The base plate of our load-carrying robot is notched for each drive wheel, and a removable rail bridges the notch. I need the piece that holds one end of that rail; one shape must serve all four corners, 800 a year.

Measure from the base plate's top face, straight below the wheel axle. The rail is a 6 mm plate standing 29 to 107 mm above the base, and it ends 234 mm along. Its M6 screws sit at 158 and 182 mm along, 43 up, and at 158 and 220 along, 93 up. A 20 mm pivot pin, 57 mm up, must pull out sideways through your part; it lies 220 mm along at the front and 240 at the rear. Two M5 cap screws behind your part hold the pin's keeper, and must come out the same way first: at the front 198 mm along, 51 up, and 214 along, 35 up; at the rear 218 along, 51 up, and 234 along, 35 up. At the rear a 6 mm cross wall, 17 mm high, meets the inner face at 231. You have the plate's edge from 110 to 300 mm. With the rail off, a sling may hook in here: 900 N, half the bare robot.

The part is a flat upright, so I laser cut it from 6 mm S235 and weld it to the base. Two 30 mm tabs drop into slots in the plate and place it. The four M6 threads are made after welding, from the rail's own jig, so weld distortion can't spoil the fit.

One 62 by 46 mm eye, from 192 to 254 mm along and 27 to 73 up, clears the pin and its keeper's screws in both positions and also takes the sling. It starts 10 mm above the cross wall, which leaves that weld whole. The thinnest steel over the eye is about 15.5 mm, at its upper corner. As a beam with fixed ends, 900 N × 62/8 = 7 Nm, which gives under 30 MPa there. The foot runs from 132 to 285 mm, longer than the rail's seat, to spread the load into the plate. The upper end slopes down because nothing is fixed there.

The part in CadQuery (millimetres):

```python
"""Rail stub, drawn flat: x runs along from the wheel axle, y up from the ground, so the base plate's top face lies at y = 33."""

import cadquery as cq

SILL_Z = 25
BASE_T = 8
FLOOR_Z = SILL_Z + BASE_T
RIB_T = 6
TAB_L = 30
TAB_H = 7
STUB_FOOT = 132
STUB_UPRIGHT = 146
STUB_END = 285
STUB_END_TOP = 95
STUB_TABS = (160, 255)
STUB_EYE_W, STUB_EYE_H, STUB_EYE_AT = 62, 46, (223, 83)  # the pivot pin passes through it; with the rails off it takes a sling or a tow hook
RAIL_HALF, RAIL_Z, RAIL_TOP, RAIL_SCREWS = 234, 62, 140, [(158, 76), (158, 126), (182, 76), (220, 126)]  # the rail unscrews to free wheel and pivot pins

plate = (
    cq.Workplane("XY")
    .polyline([
        (STUB_FOOT, FLOOR_Z),
        (STUB_END, FLOOR_Z),
        (STUB_END, STUB_END_TOP),
        (RAIL_HALF, RAIL_TOP),
        (STUB_UPRIGHT, RAIL_TOP),
        (STUB_UPRIGHT, RAIL_Z),
        (STUB_FOOT, FLOOR_Z + 15),
    ])
    .close()
    .extrude(RIB_T / 2, both=True)
)

tabs = (
    cq.Workplane("XY")
    .pushPoints([(x, FLOOR_Z - TAB_H / 2) for x in STUB_TABS])
    .rect(TAB_L, TAB_H)
    .extrude(RIB_T / 2, both=True)
)

eye = (
    cq.Workplane("XY")
    .center(*STUB_EYE_AT)
    .rect(STUB_EYE_W, STUB_EYE_H)
    .extrude(RIB_T, both=True)
    .edges("|Z")
    .fillet(8)
)

screws = cq.Workplane("XY").pushPoints(RAIL_SCREWS).circle(6 / 2).extrude(RIB_T, both=True)

result = plate.union(tabs).cut(eye).cut(screws)
```
